Each of an aircraft's two belly doors turns on two hinge arms, but only the front arm is driven, so this part has to make the rear one follow. The arms are 6 mm aluminium plates, their outer faces 501.7 mm apart, and the part runs between them parallel to the hinge, 100 mm from it, just above the door's thin skin. If the rear of the door sticks, the actuator's whole 20 N m passes through, 30 N m at its peak; six are needed a year.

The job is pure twist, which a closed tube does best. The same section slit open along its length would be over a hundred times softer. A square tube also keys into square holes in the arms, so the torque needs no pins.

It is 6061-T6, 20 × 20 mm with a 1.5 mm wall, sawn to 501 mm so that its ends stay within the arms' outer faces. At 30 N m the shear stress is 30,000 / (2 × 342 × 1.5) = 29 MPa, so strength is ample. Stiffness sets the size: the tube twists by 2.3° over its length at 20 N m and by 3.5° at the 30 N m peak, and the rear of the door lags the front by that much.

The part in CadQuery (millimetres):

```python
"""Door tube."""

import cadquery as cq

DOOR_TUBE = (20, 1.5)
DOOR_TUBE_LONG = 501


def box_tube(wide, high, wall, long):
    """Along x."""
    outer = cq.Workplane("XY").box(long, wide, high).edges("|X").fillet(2 * wall)
    inner = cq.Workplane("XY").box(long, wide - 2 * wall, high - 2 * wall).edges("|X").fillet(wall)
    return outer.cut(inner)


size, wall = DOOR_TUBE

result = box_tube(size, size, wall, DOOR_TUBE_LONG)
```
